- Base frame of a slide stainer; takes three earth leads. Load up to 133 N.
- Datum in mm: x rearward from the front, y left from the middle, z from the bench.
- Housing bosses end at z 34: supports at (52,±188), (395,0); M4 screws at (70,−150), (230,±170), (290,0), (405,±180).
- Track end plates: outer faces y ±200, M3 threads at x 70 and 170, z 50.
- Waste tank and drawer slide in from the front at z 36, beside 2 mm ribs at y −84.8 and 127.3, x 70 to 180.
- Load cell: M4 at (343.5,−20), (343.5,−35); overload stops at (329.5,±70), (357.5,±70). Reagent well: M3 at (313,±160), (377,±160).
- Rear, at x 420: inlet body 47.6 × 27.6 at y −140, z 69, screws 20 above and below; power supply screws at y 2.5 and 57.5, z 95.
- Lid hinges: M3 at x 432, y ±99 and ±129, under a shell face at z 190.
- 1,000 a year.

One frame has to tie the track, reagents, mains parts and hinges together and be earthed. At 1,000 a year, 2 mm aluminium sheet, laser cut and bent at 2 mm radius, does this without tooling.

The floor lies on the housing's bosses, so the load goes straight down to the supports. Its sides turn up to z 58 with inner faces at y ±200, where the end plates are screwed on.

At the back an upright rises from the floor to z 190. It has the 48 × 28 inlet cut-out, the supply's holes and three separate holes for earth studs. Its top turns rearward to x 439 under the shell, so the hinge screws pull on metal and not on plastic alone.

Tank and drawer would catch on a bare front edge. From x 44 the floor therefore slopes down at 35° for 9 mm as a ramp. Slots of 4 × 114 mm let the guide ribs through with 0.9 mm a side. Four further holes take posts for the overload stops under the reagent tray.

CAD program (build123d, mm):

```python
"""Chassis."""

from math import cos, radians, sin, tan
from build123d import *

def polar(r, angle):
    return r * cos(radians(angle)), r * sin(radians(angle))


WALL, DRAFT = 3, 1
FEET = [(52, -188), (52, 188)]
TUB_SCREWS = [(70, -150), (230, -170), (230, 170), (290, 0), (405, -180), (405, 180)]
HINGE_X = 444
HINGE_YS = (-114, 114)
HINGE_SEAT = 193
HINGE_HOLES = (-15, 15)
HINGE_INSET = 12
HINGE_SCREWS = [(HINGE_X - HINGE_INSET, y + dy) for y in HINGE_YS for dy in HINGE_HOLES]
T, BASE = 2, 36  # sheet thickness and the top of the floor
PLATE_OUT = 200
WELL_FRONT = 304
WELL_BACK = 386
SILL_X, SILL_LONG, SILL_ANGLE = 44, 9, 35  # the ramp that leads tank and drawer onto the chassis
BACK_X = 420
SIDE_SCREWS = [(70, 50), (170, 50)]
FLOOR_SCREWS = [(x, y) for x in (WELL_FRONT + 9, WELL_BACK - 9) for y in (-160, 160)]
CLINCH_HOLE, POST_D, CLEAR = {3: 4.2, 4: 5.4}, {3: 4.2, 4: 7.1}, {3: 3.4, 4: 4.5}
CELL_X = 343.5
CELL_HOLES = (20, 35)
TRAY_STOPS = [(CELL_X + dx, y) for dx in (-14, 14) for y in (-70, 70)]
INLET_AT, INLET_CUT, INLET_HOLES = (-140, 69), (48, 28), (-20, 20)
EARTH_STUDS = [(-70, 52), (-52, 52), (-120, 150)]
SUPPLY_AT = (30, 95)
SUPPLY_HOLES = (-27.5, 27.5)
DRAWER_Y = (128, 194.5)
TANK_Y = (-84, 126.5)
RIB_X, RIB_YS = (70, 180), (TANK_Y[0] - 0.8, (TANK_Y[1] + DRAWER_Y[0]) / 2)  # guide ribs
SUB = Mode.SUBTRACT


def at_x(x):
    return Plane.YZ.offset(x)


def at_y(y):
    return Plane.XZ.offset(-y)


def at_z(z):
    return Plane.XY.offset(z)


def lean(height, angle=DRAFT):
    return height * tan(radians(angle))


def rect(u, v, radius=0):
    """A rectangle from u[0] to u[1] and from v[0] to v[1]."""
    with BuildSketch() as s:
        with Locations((sum(u) / 2, sum(v) / 2)):
            Rectangle(abs(u[1] - u[0]), abs(v[1] - v[0]))
        if radius:
            fillet(s.vertices(), radius)
    return s.sketch


def block(x, y, z, mode=Mode.ADD, radius=0, taper=0):
    """Feature: a block that runs from z[0] to z[1] and narrows by taper on its way."""
    extrude(at_z(z[0]) * rect(x, y, radius), z[1] - z[0], taper=taper, mode=mode)


def turned(outline, bore=0):
    with BuildPart() as p:
        with BuildSketch(Plane.XZ):
            Polygon((bore / 2, outline[0][1]), *outline, (bore / 2, outline[-1][1]), align=None)
        revolve(axis=Axis.Z)
    return p.part


def pegs(plane, points, d, height, taper=0, mode=Mode.ADD):
    """Feature: round bosses that stand on the plane and narrow by taper."""
    peg = turned([(d / 2, 0), (d / 2 - lean(abs(height), taper), height)])
    add([plane * Pos(*point) * peg for point in points], mode=mode)


def holes(plane, points, d, depth, taper=0):
    pegs(plane, points, d, depth, taper, SUB)


def folded(plane, path, width, t=T, radius=None):
    """A strip of sheet along the middle line path, bent at an inside radius of one thickness."""
    points, inside = [Vector(point) for point in path], radius or t
    normals = [Vector(0, 0, 1).cross(b - a).normalized() for a, b in zip(points, points[1:])]
    mitres = [(a + b) * t / 2 / (1 + a.dot(b)) for a, b in zip(normals[:1] + normals, normals + normals[-1:])]
    right, left = [[point + mitre * side for point, mitre in zip(points, mitres)] for side in (-1, 1)]
    with BuildPart() as p:
        with BuildSketch(plane) as s:
            Polygon(*right, *left[::-1], align=None)
            for a, b, *bend in zip(normals, normals[1:], left[1:], right[1:]):
                for corner, r in zip(bend if a.cross(b).Z > 0 else bend[::-1], (inside, inside + t)):
                    fillet(s.vertices().sort_by_distance(corner)[0], r)
        extrude(amount=width, dir=plane.z_dir)
    return p.part


low, side, back, top = BASE - T / 2, PLATE_OUT + T / 2, BACK_X + T / 2, HINGE_SEAT - WALL
with BuildPart() as p:
    add(folded(at_x(48), [(-side, 58), (-side, low), (side, low), (side, 58)], 364))
    add(folded(at_y(194), [(400, low), (back, low), (back, top - T / 2), (HINGE_X - 5, top - T / 2)], 2 * 194))
    add(folded(at_y(FEET[1][1] - 12), [(60, low), (SILL_X, low), Vector(SILL_X, low) + polar(SILL_LONG, 180 + SILL_ANGLE)], FEET[1][1] - 12 - TANK_Y[0]))
    holes(at_z(BASE), TUB_SCREWS, CLINCH_HOLE[4], -T)
    holes(at_z(BASE), FLOOR_SCREWS, CLINCH_HOLE[3], -T)
    holes(at_z(BASE), [(CELL_X, -y) for y in CELL_HOLES], CLEAR[4], -T)
    holes(at_z(BASE), TRAY_STOPS, POST_D[3], -T)
    for y in RIB_YS:
        block((RIB_X[0] - 2, RIB_X[1] + 2), (y - 2, y + 2), (BASE, BASE - T), SUB, 1)
    for y in (PLATE_OUT + T, -PLATE_OUT):
        holes(at_y(y), SIDE_SCREWS, CLEAR[3], T)
    holes(at_z(top), HINGE_SCREWS, CLINCH_HOLE[3], -T)
    holes(at_x(BACK_X), [(SUPPLY_AT[0] + dy, SUPPLY_AT[1]) for dy in SUPPLY_HOLES], CLEAR[3], T)
    holes(at_x(BACK_X), EARTH_STUDS, 4, T)
    holes(at_x(BACK_X), [(INLET_AT[0], INLET_AT[1] + dz) for dz in INLET_HOLES], CLINCH_HOLE[3], T)
    with BuildSketch(at_x(BACK_X)):
        with Locations(INLET_AT):
            RectangleRounded(*INLET_CUT, 1)
    extrude(amount=T, mode=SUB)

result = p.part
```
